- Supports the left side of a 2.5-inch drive in a sliding carrier, and earths it to the bay.
- Positions: x rearward from the shield's front face, y left of centre, z up from the bay floor.
- Drive: base z = 1, side y = 34.9, front x = 2.65, connector end x = 103.1. M3 screws at x = 12.5 and 89.1, z = 4, clamp from outside.
- Plastic slide: y 35.45 to 37.5, with windows at x 17 to 37 and 61.5 to 81.5, z 1.9 to 6.4. The bay wall is at y = 37.7; sprung contact through both windows must survive being pressed flush with the slide.
- Under the front window the slide's lower edge is a thin bowed strip, x 16 to 35, z 0.1 to 1.9, which must be free to flex.
- Slide pegs: 2.1 x 3.1, 0.3 high, centred at x = 47.95 and 94.25, z = 4.2.
- Rear opening: x 102.8 to 106, z 7.5 to 11.8, with a 1 mm thick ledge at its front edge.
- Front: M2 screw at y = 24.2, z = 8.1, against a face at x = 0.1.
- Quantity: 200,000 yearly.

Half a millimetre is all there is between drive and slide, yet the part must carry, clamp, spring and conduct. A single stamping of 0.4 mm half-hard 304 does all four; at this quantity a progressive die pays.

It is an L: a shelf 13 mm wide under the drive and a wall up its side. Two strips 2.4 wide are lanced from the wall and bowed out through the windows, 0.7 beyond the slide. The hard temper, about 760 MPa yield, is there for them: I estimate 610 MPa when pressed flush, to be tested.

The peg slots are 4 long, so the rail goes on sideways and then slides forward 1.3 mm. That brings a folded hook at the rear over the ledge, with 0.2 mm of play. A tab turned up at the front takes the screw and stops the rail sliding back.

The wall reaches z = 8.5 but steps up to 11.5 at the rear to reach the hook's opening. The shelf's free end is the weak place if knocked with no drive fitted.

The model, in CadQuery:

```python
"""Left rail."""

import math

import cadquery as cq

DRIVE_WIDTH, DRIVE_HEIGHT, DRIVE_PLAY, HOLE_PITCH, HOLE_RISE, HOLE_D = 69.85, 15, 0.25, 76.6, 3, 3.4
SHELF_Z, FRONT_HOLE_X = 1, 12.5
HOLE_Z = SHELF_Z + HOLE_RISE
DRIVE_HOLES = [(FRONT_HOLE_X, HOLE_Z), (FRONT_HOLE_X + HOLE_PITCH, HOLE_Z)]
STEEL, STEEL_R = 0.4, 0.4  # rail strip and its inside bend radius
FOIL = 0.1
CORNER = 0.5
HEIGHT = SHELF_Z + DRIVE_HEIGHT  # the slides stand just over the drive's lid
BOTTOM = FOIL
TOP, MID = BOTTOM + HEIGHT, BOTTOM + HEIGHT / 2
RAIL_Y, RAIL_TOP, RAIL_FRONT = (DRIVE_WIDTH + DRIVE_PLAY) / 2, 8.5, 2.8
SHELF_Y, SHELF_END, SHELF_R = 22, 106, 1.5
TAB_Y, TAB_OVER = 32, 3  # front tab, and how far it stands over its screw
LEAF_XS, LEAF_Z, LEAF_W, LEAF_GAP, LEAF_WINDOW = (18, 62.5), 4.6, 2.4, 0.6, 20.5
LEAF_RUNS = [(0, 27, 1), (0.4, -43, 22), (0.3, 0, 0)]  # 0.7 proud; pressed flush, it stays elastic and its tip clears the drive
RELIEF_X, RELIEF_Y, RELIEF_TOP = (14.5, 34.5), 33.9, 2  # room beside the slide's bowed strip
PEG_XS = (47.3, 93.6)
PEG_Z = 4.2
PEG_L = 4
PEG_H = 3.4
WALL_END, STEP_X, FINGER_TOP, FINGER_END = 97.5, 91, 11.5, 103
HOOK_R = 0.6
HOOK_LEG = 1.3
HOOK_RUNS = [(0, 180, HOOK_R), (HOOK_LEG, 0, 0)]
SLIDE_IN = RAIL_Y + STEEL
LEFT_END = 109
SCREW_Y = 24.2
SCREW_D = 2
SCREW_HOLE = SCREW_D + 0.4
SCREW_Z = {1: MID, -1: 5.5}  # 1 is this rail's; -1 is not used here


def span(plane, u0, u1, v0, v1):
    """A rectangle between its edges, on the given workplane."""
    return plane.moveTo((u0 + u1) / 2, (v0 + v1) / 2).rect(abs(u1 - u0), abs(v1 - v0))


def edges_at(part, direction, *points):
    """The edges in that direction whose middles lie nearest to the points."""
    edges = part.edges(direction)
    return part.newObject([edges.edges(cq.selectors.NearestToPointSelector(p)).val() for p in points])


def bent(plane, start, heading, runs, thick):
    """The section of a bent strip. Each run of its middle line is a straight, a turn to the left and the inside radius."""
    x, y = start
    way = math.radians(heading)
    pieces = []  # stations (x, y, way) of each straight or arc
    for length, turn, radius in runs:
        if length:
            piece = [(x, y, way)]
            x, y = x + length * math.cos(way), y + length * math.sin(way)
            pieces.append(piece + [(x, y, way)])
        if turn:
            piece = [(x, y, way)]
            r = math.copysign(radius + thick / 2, turn)
            cx, cy = x - r * math.sin(way), y + r * math.cos(way)
            for _ in range(2):
                way += math.radians(turn) / 2
                x, y = cx + r * math.sin(way), cy - r * math.cos(way)
                piece.append((x, y, way))
            pieces.append(piece)

    def beside(station, offset):
        u, v, a = station
        return u - offset * math.sin(a), v + offset * math.cos(a)

    def draw(section, points):
        return section.lineTo(*points[0]) if len(points) == 1 else section.threePointArc(*points)

    section = plane.moveTo(*beside(pieces[0][0], thick / 2))
    for piece in pieces:
        section = draw(section, [beside(s, thick / 2) for s in piece[1:]])
    section = section.lineTo(*beside(pieces[-1][-1], -thick / 2))
    for piece in reversed(pieces):
        section = draw(section, [beside(s, -thick / 2) for s in piece[-2::-1]])
    return section.close()


def side_plane(y):
    """x and z at that y; it faces -y."""
    return cq.Workplane("XZ", origin=(0, y, 0))


def rail_body(end, top, screw_z):
    """The rail before its wall is trimmed: shelf, wall, front tab, leaf springs and holes."""
    wall = side_plane(SLIDE_IN)
    body = bent(
        cq.Workplane("YZ", origin=(RAIL_FRONT, 0, 0)),
        (SHELF_Y, SHELF_Z - STEEL / 2),
        0,
        [(RAIL_Y - STEEL_R - SHELF_Y, 90, STEEL_R), (top - SHELF_Z - STEEL_R, 0, 0)],
        STEEL,
    ).extrude(end - RAIL_FRONT)
    tab = bent(
        side_plane(TAB_Y),
        (RAIL_FRONT, SHELF_Z - STEEL / 2),
        180,
        [(RAIL_FRONT - FOIL - STEEL - STEEL_R, -90, STEEL_R), (screw_z + TAB_OVER - SHELF_Z - STEEL_R, 0, 0)],
        STEEL,
    ).extrude(TAB_Y - SHELF_Y)
    body = body.union(tab)
    body = body.cut(cq.Workplane("YZ").moveTo(SCREW_Y, screw_z).circle(SCREW_HOLE / 2).extrude(1))

    body = body.cut(wall.pushPoints(DRIVE_HOLES).circle(HOLE_D / 2).extrude(STEEL))
    pegs = wall.pushPoints([(x, PEG_Z) for x in PEG_XS]).rect(PEG_L, PEG_H).extrude(STEEL)
    body = body.cut(pegs.edges("|Y").fillet(CORNER))
    for x in LEAF_XS:
        window = span(
            wall, x - LEAF_GAP, x + LEAF_WINDOW, LEAF_Z - LEAF_W / 2 - LEAF_GAP, LEAF_Z + LEAF_W / 2 + LEAF_GAP
        ).extrude(STEEL)
        root = span(wall, x - LEAF_GAP, x, LEAF_Z - LEAF_W / 2, LEAF_Z + LEAF_W / 2).extrude(STEEL)
        body = body.cut(window.cut(root))
    body = body.cut(span(wall, *RELIEF_X, 0, RELIEF_TOP).extrude(SLIDE_IN - RELIEF_Y))

    for x in LEAF_XS:
        leaf = bent(cq.Workplane("XY", origin=(0, 0, LEAF_Z)), (x, RAIL_Y + STEEL / 2), 0, LEAF_RUNS, STEEL)
        body = body.union(leaf.extrude(LEAF_W / 2, both=True))
    return body


rail = rail_body(SHELF_END, FINGER_TOP, SCREW_Z[1])

# leaves the low wall, its step and the finger
trim = (
    side_plane(SLIDE_IN)
    .polyline([
        (RAIL_FRONT, RAIL_TOP), (STEP_X, RAIL_TOP), (STEP_X, FINGER_TOP), (FINGER_END, FINGER_TOP),
        (FINGER_END, RAIL_TOP), (WALL_END, RAIL_TOP), (WALL_END, 0), (LEFT_END, 0), (LEFT_END, TOP), (RAIL_FRONT, TOP),
    ])
    .close()
    .extrude(SLIDE_IN - RELIEF_Y)
)
rail = rail.cut(trim)
WALL_MID = RAIL_Y + STEEL / 2
rail = edges_at(
    rail, "|Y", (STEP_X, WALL_MID, FINGER_TOP), (STEP_X, WALL_MID, RAIL_TOP), (WALL_END, WALL_MID, RAIL_TOP)
).fillet(CORNER)
rail = rail.edges("|Z").edges(">X").fillet(SHELF_R)
rail = edges_at(rail, "|Z", (WALL_END, RELIEF_Y, SHELF_Z - STEEL / 2)).fillet(LEAF_GAP)
rail = edges_at(rail, "|Y", (RAIL_FRONT, WALL_MID, RAIL_TOP)).fillet(SHELF_R)

# hook through the slide's square hole
hook = bent(cq.Workplane("XY", origin=(0, 0, RAIL_TOP)), (FINGER_END, WALL_MID), 0, HOOK_RUNS, STEEL)
rail = rail.union(hook.extrude(FINGER_TOP - RAIL_TOP))

result = rail
```
